An underwater vehicle carries instruments on two fore-and-aft rails on its flat deck. Design the rail. Datum: mid-length, deck surface.

Requirements:
- Held down by M5 screws into the frame at ±100 mm.
- Plates lie across both rails 42 mm above the deck, to clear a 36 mm crown between them. They cover the ±100 mm positions and are bolted at ±82 and ±118 mm with M4 screws and lock nuts.
- Each end meets a guard at ±226 mm, held by an M5 screw along the rail, 6.35 mm above the deck.
- Users add instruments anywhere along it, with M6 bolts or 20 mm straps.
- Through the aft plate the tether pulls each rail 450 N aft, or 200 N up at 144 mm from the datum.
- Seawater and knocks; it should not add weight in water.
- 120 a year.

The height is set at 42 mm and the length at 452 mm, so what remains is how to open up a plank for bolts and straps. I rout it from 12.7 mm HDPE, which floats and shrugs off knocks.

The M5 screws pass down through the solid webs at ±100 mm. Their heads sink in notches 6 mm deep, so the cross plates lie flat over them. Windows on both sides of each web leave an 18 mm top bar, and the M4 lock nuts go on inside them.

Slots of 24 × 6.6 mm take a strap or an M6 bolt; 6.6 mm holes lie between them and near the ends. The outboard edges are bevelled 1 mm. Each end is tapped for an M5 insert.

In an upward pull the two aft M4 bolts carry 400 × 62 / 36 / 2 = 344 N each. A bare M4 nut may bear on a ring only 5.9 mm across, or 11.4 mm² round the 4.5 mm hole: 30 MPa, more than HDPE's yield of about 25 MPa. So each nut needs a washer, 8 mm across and 0.5 mm thick. That makes it about 10 MPa, acceptable for a short lift only.

CAD program (build123d, mm):

```python
"""Rail. A slotted top rail, for strapping and bolting on instruments; x runs along it from mid-length, y points up and z outboard. The deck lies at y = 122."""

from build123d import *

PLATE = 12.7
CLEAR = {2: 2.4, 2.5: 2.9, 3: 3.4, 4: 4.5, 5: 5.5}  # clearance holes
PITCH = {3: 0.5, 4: 0.7, 5: 0.8, 6: 1, 8: 1.25, 10: 1.5}
INSERTS, INSERT_SINK = {"Insert M4": (4, 6, 8), "Insert M5": (5, 8, 12), "Short insert M5": (5, 8, 8)}, 0.3
ROUTED_R, BEVEL = 3.5, 1  # the inside corners of the notches, and the bevel on the outboard edges
BODY_Z = 122
RIB_Y = 100
GUARD_Y = 226
GUARD_END_Z = BODY_Z + PLATE / 2
RAIL_TOP, RAIL_END_TOP, RAIL_NOTCH = 164, 150, (18, 6)
RAIL_WINDOWS = [[(-52, 128), (52, 128), (64, 146), (-64, 146)],
                [(62, 128), (91, 128), (91, 146), (74, 146)],
                [(110, 128), (172, 128), (160, 146), (110, 146)]]
RAIL_SLOT, RAIL_SLOT_Z, RAIL_SLOT_Y, RAIL_HOLE_Y = (24, 6.6), 155, (0, 48, 140), (24, 72)
RAIL_END_HOLE_Y, RAIL_END_HOLE_Z = (184, 198), 138
DISC_SCREW_Y = 18
LEFT_RIGHT = FORE_AFT = DOWN_UP = (-1, 1)
ON_BASE = (Align.CENTER, Align.CENTER, Align.MIN)


def rounded(corners):
    """A sketch through (x, y) or (x, y, corner radius)."""
    with BuildSketch() as sketch:
        with BuildLine():
            Polyline([c[:2] for c in corners], close=True)
        make_face()
        for x, y, radius in (c for c in corners if len(c) > 2):
            fillet(sketch.vertices().sort_by_distance((x, y, 0))[0], radius)
    return sketch.sketch if sketch.face().normal_at().Z > 0 else Sketch([-sketch.face()])


def mirrored(half):
    """A right half's corners, and then those of the left half."""
    return [*half, *((-c[0], *c[1:]) for c in reversed(half))]


def facing(point, way):
    return Plane(point, z_dir=way).location


def drill(d, depth, spots):
    """Holes from each (point, way in)."""
    with Locations(*[facing(point, way) for point, way in spots]):
        Cylinder(d / 2, depth, align=ON_BASE, mode=Mode.SUBTRACT)


def tap(holes):
    """Blind tapped holes (thread, depth, mouth, way in); the drill goes two pitches deeper."""
    for thread, depth, mouth, way in holes:
        drill(thread, depth, [(mouth, way)])
        drill(thread - PITCH[thread], depth + 2 * PITCH[thread], [(mouth, way)])


def insert_taps(seats):
    """The tapped holes for inserts, from each (insert, mouth, way in)."""
    return [(INSERTS[name][1], INSERTS[name][2] + INSERT_SINK + 1.5 * PITCH[INSERTS[name][1]], mouth, way) for name, mouth, way in seats]


RAIL_SEATS = [("Insert M5", (sy * GUARD_Y, GUARD_END_Z, 0), (-sy, 0, 0)) for sy in FORE_AFT]
RAIL_BOLTS = [((sy * RIB_Y, RAIL_TOP - RAIL_NOTCH[1], 0), (0, -1, 0)) for sy in FORE_AFT]
RAIL_TOP_BOLTS = [((sy * RIB_Y + s * DISC_SCREW_Y, RAIL_TOP, 0), (0, -1, 0)) for sy in FORE_AFT for s in FORE_AFT]
RAIL_HOLES = [(RAIL_SLOT[1], (sy * y, z)) for sy in FORE_AFT for row, z in ((RAIL_HOLE_Y, RAIL_SLOT_Z), (RAIL_END_HOLE_Y, RAIL_END_HOLE_Z)) for y in row]
RAIL_BAR = RAIL_TOP - RAIL_WINDOWS[0][2][1]


def rail_outline():
    half, floor = RAIL_NOTCH[0] / 2, RAIL_TOP - RAIL_NOTCH[1]
    edge = rounded(mirrored([(GUARD_Y, BODY_Z), (GUARD_Y, RAIL_END_TOP, 4), (196, RAIL_END_TOP, 30), (162, RAIL_TOP, 30), (RIB_Y + half, RAIL_TOP),
                             (RIB_Y + half, floor, ROUTED_R), (RIB_Y - half, floor, ROUTED_R), (RIB_Y - half, RAIL_TOP)]))
    windows = [rounded([(sy * y, z, 4) for y, z in window]) for window in RAIL_WINDOWS for sy in FORE_AFT]
    with BuildSketch() as rail:
        add(edge)
        add(windows[1:], mode=Mode.SUBTRACT)
        with Locations(*{(sy * y, RAIL_SLOT_Z) for y in RAIL_SLOT_Y for sy in FORE_AFT}):
            SlotOverall(*RAIL_SLOT, mode=Mode.SUBTRACT)
    return rail.sketch


def bevelled(face):
    """A rail's outline and its windows, but not its slots."""
    return [wire for wire in face.wires() if wire.bounding_box().size.Y > RAIL_SLOT[1] + 1]


with BuildPart() as rail:
    extrude(rail_outline(), PLATE / 2, both=True)
    outside = rail.faces().sort_by(Axis.Z)[-1]
    chamfer([edge for wire in bevelled(outside) for edge in wire.edges()], BEVEL)
    for d, spot in RAIL_HOLES:
        with Locations(spot):
            Hole(d / 2)
    drill(CLEAR[5], RAIL_TOP - BODY_Z, RAIL_BOLTS)
    drill(CLEAR[4], RAIL_BAR + 1, RAIL_TOP_BOLTS)
    tap(insert_taps(RAIL_SEATS))

result = rail.part
```
